- Skeleton of a nodding robot head: links hinge, face and shell.
- Datum: nod axis y = z = 0, x = 0 at the middle, back +y.
- Hinge: servo horn face at x = 28, four M3 threads on a 14 circle, pilot 6. Opposite, at x = −28, a 4 × 8 × 3 flanged bearing.
- Face frame: M3 threads in the plane y = −32.6 at x = ±55, z = −12 and 32.
- Display: back at y = −34.6, to be held by foam. Its plugs reach back within x ±20, z −8 to 32.
- Head shell: screwed from behind at y = 18, x = ±41, z = −13 and 37.
- Lamp boards: against x = ±52, M2.5 at y = −16, z = 8 and 22.
- Neck shroud: inner radius 42.5, inner half width 26.5, front lip 45° forward of straight down. No gap may open there up to 20° of upward nod.
- Load: a hand on the crown puts about 220 N through shell and hinge.
- 50 a year.

Everything hangs on one plate, 120 × 63 × 3 mm, with a 48 × 44 mm window for the display's plugs. It is printed in ABS on that plate, so cheeks and posts stand upright without tooling.

Two 5 mm cheeks reach back to the nod axis. One screws to the horn; the other holds the bearing in a seat reamed to 7.97 mm. Each carries 110 N on a root 50 mm high, under 2 MPa.

The four shell posts are the weak spot. They are 10 mm thick and 47.6 mm long. With both ends held, 55 N on each gives 55 × 47.6 / 2 / 98 = 13 MPa across the layers, where such prints hold about 18. This needs a test.

A curved apron of 41.5 mm radius hangs from the plate inside the shroud. It ends 25° forward of straight down, so it still reaches the lip at 20° up.

The model, in build123d:

```python
"""Head carrier."""

import math
from build123d import *

CLEAR = {2: 2.4, 2.5: 2.9, 3: 3.4, 4: 4.5}  # ISO 273 clearance holes
INSERT_DEPTH = {2.5: 5.5, 3: 7}
BOSS_D = 10
PRINTED_PRESS = 0.03
FAR = 120  # runs out of any shell
HORN_PCD = 14
HORN_PILOT = 6
NOD_BEARING = (4, 8, 3)
DISPLAY_T = 9
RUNNING_GAP = 1
EAR_BOARD_SIZE = (38, 24)
EAR_HOLES = [(-14, -7), (-14, 7)]
SHROUD_R = 44.5
SHROUD_T = 2
APRON_EDGE = -25
FACE_Y = -48
CHIN_HALF = 29.5
SHROUD_HALF = CHIN_HALF - RUNNING_GAP
EAR_Y = -2
EAR_Z = 15
VISOR_T = 2
MASK_Y = FACE_Y + VISOR_T
MASK_BACK = MASK_Y + 2.4
MASK_SCREWS = [(55, -12), (55, 32)]
PAD_SQUEEZED = 2
CARRIER_Y = MASK_BACK + DISPLAY_T + PAD_SQUEEZED
CARRIER_T, CARRIER_HALF, CARRIER_Z, CARRIER_WINDOW = 3, 60, (-20, 43), (48, 44)
CHEEK_X, CHEEK_T, CHEEK_R, CHEEK_ROOT = 28, 5, 15.5, (CARRIER_Z[0], 30)
HEAD_POSTS, HEAD_POST_Y = [(41, -13), (41, 37)], 18
WING_X, WING_Y = (46, 52), -10.5
ADD, CUT, KEEP = Mode.ADD, Mode.SUBTRACT, Mode.INTERSECT


def both(spots):
    """Each spot and its mirror image across x = 0."""
    return [(side * s[0], *s[1:]) for s in spots for side in (1, -1)]


def polar(r, angle):
    return r * math.cos(math.radians(angle)), r * math.sin(math.radians(angle))


def bolt_circle(pcd, count=4, first=45):
    return [polar(pcd / 2, first + 360 * k / count) for k in range(count)]


def shifted(spots, by):
    return [(u + by[0], v + by[1]) for u, v in spots]


def span(half, mid=0):
    return mid - half, mid + half


def pull(sketch, axis, start, end, mode=ADD):
    """Extrudes a flat sketch along an axis. Its two coordinates are y z, x z or x y."""
    plane, way = {"x": (Plane.YZ.offset(start), (1, 0, 0)), "y": (Plane.XZ.offset(-start), (0, 1, 0)), "z": (Plane.XY.offset(start), (0, 0, 1))}[axis]
    extrude((plane * sketch).faces(), amount=end - start, dir=way, mode=mode)


def rounds(axis, spots, d, start, end, mode=ADD):
    with BuildSketch() as sketch:
        with Locations(*spots):
            Circle(d / 2)
    pull(sketch.sketch, axis, start, end, mode)


def holes(axis, spots, d, start, end):
    rounds(axis, spots, d, start, end, CUT)


def insert_holes(axis, spots, size, face, way, play=0):
    holes(axis, spots, size + 1 + play, face, face + way * INSERT_DEPTH[size])


def block(x, y, z, mode=ADD):
    with Locations((sum(x) / 2, sum(y) / 2, sum(z) / 2)):
        Box(abs(x[1] - x[0]), abs(y[1] - y[0]), abs(z[1] - z[0]), mode=mode)


def sector(inner, outer, start, end):
    """A flat sketch of part of a ring, between two angles from straight down."""
    with BuildSketch() as sketch:
        Polygon((0, 0), *[polar(2 * outer, start + (end - start) * k / 4 - 90) for k in range(5)], align=None)
        Circle(outer, mode=KEEP)
        Circle(inner, mode=CUT)
    return sketch.sketch


EAR_BOARD_SPOTS = shifted(EAR_HOLES, (EAR_Y, EAR_Z))

back = CARRIER_Y + CARRIER_T
with BuildPart() as carrier:
    with BuildSketch() as plate:
        with Locations((0, sum(CARRIER_Z) / 2)):
            RectangleRounded(2 * CARRIER_HALF, CARRIER_Z[1] - CARRIER_Z[0], 8)
            RectangleRounded(*CARRIER_WINDOW, 5, mode=CUT)
    pull(plate.sketch, "y", CARRIER_Y, back)
    with BuildSketch() as cheek:
        Circle(CHEEK_R)
        Polygon((back, CHEEK_ROOT[0]), (0, -CHEEK_R), polar(CHEEK_R, 65), (back, CHEEK_ROOT[1]), align=None)
    for side in (-1, 1):
        pull(cheek.sketch, "x", side * CHEEK_X, side * (CHEEK_X + CHEEK_T))
        block([side * x for x in WING_X], (back, WING_Y), span(EAR_BOARD_SIZE[1] / 2, EAR_Z))
        holes("x", EAR_BOARD_SPOTS, 2.5 + 1, *[side * x for x in WING_X])
    with BuildSketch() as apron:
        outer = SHROUD_R - SHROUD_T - RUNNING_GAP
        with Locations((CARRIER_Y, CARRIER_Z[0])):
            Rectangle(CARRIER_T, FAR, align=(Align.MIN, Align.MAX))
        add(sector(outer - SHROUD_T, FAR, -90, APRON_EDGE))
        Circle(outer, mode=KEEP)
        with Locations((CARRIER_Y, 0)):
            Rectangle(FAR, FAR, align=(Align.MIN, Align.MAX), mode=KEEP)
    pull(apron.sketch, "x", *span(SHROUD_HALF - SHROUD_T - RUNNING_GAP))
    rounds("y", both(HEAD_POSTS), BOSS_D, back, HEAD_POST_Y)
    insert_holes("y", both(HEAD_POSTS), 3, HEAD_POST_Y, -1)
    holes("y", both(MASK_SCREWS), CLEAR[3], CARRIER_Y, back)
    holes("x", bolt_circle(HORN_PCD), CLEAR[3], CHEEK_X, CHEEK_X + CHEEK_T)
    holes("x", [(0, 0)], HORN_PILOT, CHEEK_X, CHEEK_X + CHEEK_T)
    holes("x", [(0, 0)], NOD_BEARING[1] - PRINTED_PRESS, -CHEEK_X, -CHEEK_X - CHEEK_T)  # seat for an MF84 bearing

result = carrier.part
```
